- Rear lid of a hand-held control for a pool chair. It must keep splashes out, and survive being dropped on tile.
- Datum: middle of the case's foot end; y toward the head, in mm.
- It lies inside a lip round the case, 1.5 thick, so the space within starts at y 1.5. The space within the lip is 105 wide at the grip and 89 at the head, 177 long in all, with corners of R24.5. Through these corners the grip steps down to the head between y 96 and y 114.
- Four 3.5 mm thread-forming screws at (±39, 15) and (±31, 165), each with a sealing washer of 7.2 mm outside diameter.
- A collar at each screw stops the lid 2 mm above the rim, on which a 3 mm foam gasket lies.
- The lip stands 4.6 mm above that rim.
- 200 a year.

The seal depends on a lid that stays flat between screws up to 150 mm apart. A 3 mm aluminium plate does, without ribs, and it dents rather than cracks when dropped. At 200 a year it is simply cut by laser, tumbled and powder-coated.

The outline follows the lip with 0.4 mm of play all round, so it is 104.2 mm wide at the grip, 88.2 at the head and 176.2 long. That is room for the coat and for scatter in the case, and the lip still hides the gasket's edge. On its collars the lid's outer face stands 0.4 mm above the lip.

The screw holes are 4 mm: loose on a 3.5 mm screw, and well inside the 7.2 mm sealing washer. The collars set how far the foam is squeezed, a third of its thickness, so overtightening can't crush it.

The part in CadQuery (millimetres):

```python
"""Handset lid."""

import cadquery as cq

LID_T = 3
LIP_T = 1.5
LID_PLAY = 0.4
HANDSET, HANDSET_HEAD = (108, 122, 52), (92, 180, 38)  # width, length from the foot, depth: the full grip, and the head that steps down from it
HANDSET_R, HANDSET_INSET = 26, 15
HANDSET_FORM = [(w, start, end, HANDSET_R) for start, (w, end, _) in ((0, HANDSET), (HANDSET[1] / 2, HANDSET_HEAD))]
HANDSET_SCREWS = [(s * (w / 2 - HANDSET_INSET), y) for s in (-1, 1) for w, y in ((HANDSET[0], HANDSET_INSET), (HANDSET_HEAD[0], HANDSET_HEAD[1] - HANDSET_INSET))]
LID_INSET = LIP_T + LID_PLAY


def case_plate(form, thick, inset=0):
    plate = cq.Workplane("XY")
    for w, start, end, r in form:
        plate = plate.union(
            cq.Workplane("XY")
            .center(0, (start + end) / 2)
            .rect(w - 2 * inset, end - start - 2 * inset)
            .extrude(thick)
            .edges("|Z")
            .fillet(r - inset)
        )
    return plate


holes = cq.Workplane("XY").pushPoints(HANDSET_SCREWS).circle(4 / 2).extrude(LID_T)

result = case_plate(HANDSET_FORM, LID_T, LID_INSET).cut(holes)
```
